Body of a 32 A, 230 V outlet to IEC 60309-2, 40,000 a year, splashed. Datum: centre of the mouth; z outward along the axis, x toward the keyway.

- Plug: enters 46 deep.
- Mounting plate: middle at x -2.2, z -22.8, its normal leaning 15 degrees toward -x. Screws on a 60 x 60 square; opening 75.5 x 69.2, centred 2.4 from the plate's middle toward -x, with a notch 12 wide for the keyway that reaches 40.9 from that middle toward +x. A 2 mm foam seal between, to be squeezed to 1.4.
- Contact carrier: spigot 45.5 across with a 5.3 key slot at -x. Its shoulder rests at z -46, and a retainer clamps from z -48.
- Lid: 35.6 wide at its hinge, on a 3 mm pin along y at x -37.8, z -5.6. Its foam seal meets the rim with 6 N and needs 17 kPa. Its heel, and a spring leg pushing 46 N at y 13.6, need a face 5.8 from the pin toward the barrel.

A plug pulls with 150 N.

Everything but the flange and the pin's holes follows the socket's axis, so the mould opens along it, with a side core for the hole in each lug. The flange, 91 x 78.5 x 5, then needs edges leaning 16 degrees, one more than the tilt. Flame-retardant PA6 suits a part close to warm contacts and with a working hinge.

The barrel's wall is 1.8, chamfered at the rim to a lip of 0.6. Over some 200 mm of rim, 6 N makes 6 / (200 x 0.6) = 0.05 MPa, three times what the foam needs.

A floor 2 thick is clamped between carrier and retainer, and its 5 mm key stops the carrier turning. Two lugs, 2.7 thick at the pin, stand either side of the lid's hinge. Ribs between them give the heel its stop and the spring leg its seat, about 3.5 wide.

Under the flange a recess 1.4 deep takes the foam. Pads left standing round the four screws carry the clamping. The plug's pull puts 38 N on each screw.

The part in build123d (millimetres):

```python
"""Blue housing."""

from collections import namedtuple
from math import hypot, radians, tan
from build123d import *

DRAFT = 0.6
CUT = Mode.SUBTRACT
FOAM_SET = 1.4
FLANGE_W, FLANGE_H, FLANGE_R, FLANGE_T, FLANGE_RIM, SPOT = 91, 78.5, 6.5, 5, 1, 1
FLANGE_SCREWS = [(sx * 30, sy * 30) for sx in (-1, 1) for sy in (-1, 1)]
PAD_L, PAD_W, PAD_OUT = 12, 6, 1.2  # the flange screws clamp through these pads, not through foam
Outlet = namedtuple("Outlet", "name poles collar insert circle keyway reach offset")  # radii; the mouth stands reach out of the flange, on an axis offset from its middle
BLUE = Outlet("Blue", 3, 29.6, 23.3, 12.5, 35.5, 17, 3.6)
TILT, BARREL, SEAL_LIP, PLUG_DEPTH, KEYWAY_W = 15, 1.8, 0.6, 46, 7.6
REAR = -PLUG_DEPTH - 2
KEY_W = 5
SKIRT_Z = -2
HINGE_Z, HINGE_D, HINGE_L, LUG_R, LUG_T = -5.6, 3, 42, 4.2, 2.7
SPRING_WIRE = 1.6
SPRING_R = 5
SPRING_LEGS = (10, 7)
LEG_RIB_W, LEG_RIB_Y = 4.4, 13.2  # the fixed leg stays on its rib over the end play of lid and spring
SPRING_OUT = SPRING_R + SPRING_WIRE / 2


def slab(w, h, r, z0, z1, at=((0, 0),), draft=DRAFT, mode=Mode.ADD):
    """Rounded rectangles on z0, extruded to z1 and narrowing by the draft."""
    with BuildSketch(*[Plane((x, y, z0), (1, 0, 0), (0, 0, z1 - z0)) for x, y in at]) as outline:
        RectangleRounded(w, h, r) if r else Rectangle(w, h)
    for face in outline.sketch.faces():
        extrude(face, abs(z1 - z0), taper=draft, mode=mode)


def post(d, z0, z1, at=((0, 0),), draft=DRAFT, mode=Mode.ADD):
    """Round bosses or cored holes, d across on z0 and narrowing toward z1."""
    with BuildSketch(*[Plane((x, y, z0), (1, 0, 0), (0, 0, z1 - z0)) for x, y in at]) as outline:
        Circle(d / 2)
    extrude(outline.sketch, abs(z1 - z0), taper=draft, mode=mode)


def lean(height, draft=DRAFT):
    return height * tan(radians(draft))


def pads(z, over=0, draft=0):
    """Takes a slot away across each flange screw, from z down to the plate."""
    with BuildSketch(Plane((0, 0, z), (1, 0, 0), (0, 0, -1))) as slots:
        with PolarLocations(hypot(*FLANGE_SCREWS[0]) + PAD_OUT, len(FLANGE_SCREWS), 45):
            SlotOverall(PAD_L + over, PAD_W + over, rotation=90)
    extrude(slots.sketch, z, taper=draft, mode=CUT)


def mouth(o):
    """An outlet's own frame, seen from the middle of its plate."""
    return Pos(o.offset, 0, FLANGE_T) * Rot(0, TILT, 0) * Pos(0, 0, o.reach)


def hinge_x(o):
    return -(o.collar + BARREL + SPRING_OUT + 0.6)


o = BLUE

foot, x = Plane(mouth(o).inverse()), hinge_x(o)
deep, grow = -55, lean(55)
stop = x + SPRING_OUT + 3 - lean(HINGE_Z - SPRING_LEGS[0] - deep)
with BuildPart() as flange:  # its faces lean by more than the tilt, to draw along the socket's axis
    slab(FLANGE_W, FLANGE_H, FLANGE_R, 0, FLANGE_T, draft=TILT + 1)
    fillet(flange.edges().group_by(Axis.Z)[-1], 1)
with BuildPart() as seats:
    slab(FLANGE_W - 2 * FLANGE_RIM, FLANGE_H - 2 * FLANGE_RIM, FLANGE_R - FLANGE_RIM, 0, FOAM_SET, draft=TILT + 1)
    pads(FOAM_SET, draft=TILT + 1)
    post(6.2, 0, FLANGE_T - SPOT, FLANGE_SCREWS, TILT + 1)
    post(9, FLANGE_T, FLANGE_T - SPOT, FLANGE_SCREWS, TILT + 1)
with BuildPart() as housing:
    # Hinge lugs, and ribs that take the spring's leg and stop the lid's heel
    slab(18, LUG_T + 2 * lean(HINGE_Z - deep), 0, deep, SKIRT_Z - 0.4, [(x - LUG_R + 8.5, s * (HINGE_L - LUG_T) / 2) for s in (-1, 1)])
    fillet(housing.edges().filter_by(Axis.Y).group_by(Axis.Z)[-1].group_by(Axis.X)[0], 3.5)
    slab(6, LEG_RIB_W, 0, deep, HINGE_Z - 4, [(stop, s * LEG_RIB_Y) for s in (-1, 1)])
    slab(6, 12, 0, deep, HINGE_Z - 4, [(stop, 0)])
    # Barrel with its keyway; the rim is a narrow lip, which the lid's spring can press into the seal
    post(2 * (o.collar + BARREL + grow), deep, 0)
    slab(20, KEYWAY_W + 2 * (BARREL + grow), 2.8, deep, 0, [(o.keyway + BARREL + grow - 10, 0)])
    chamfer(housing.edges().group_by(Axis.Z)[-1], BARREL - SEAL_LIP)
    split(bisect_by=foot)
    add(foot * flange.part)
    add(foot * seats.part, mode=CUT)
    # Behind the flange
    post(2 * (o.collar + BARREL) - 0.1, -1, REAR)
    slab(20, KEYWAY_W + 2 * BARREL - 0.1, 2.2, -1, REAR, [(o.keyway + 1.3 - 10, 0)])
    post(2 * o.collar, 0, -PLUG_DEPTH, mode=CUT)
    slab(20, KEYWAY_W, 0, 0, -PLUG_DEPTH, [(o.keyway - 10, 0)], mode=CUT)
    post(2 * (o.insert - 0.4), -PLUG_DEPTH, REAR, mode=CUT)
    slab(4, KEY_W, 0, REAR, -PLUG_DEPTH, [(-o.insert, 0)])
    with Locations((x, 0, HINGE_Z)):
        Cylinder(HINGE_D / 2, 2 * HINGE_L, rotation=(90, 0, 0), mode=CUT)

result = housing.part
```
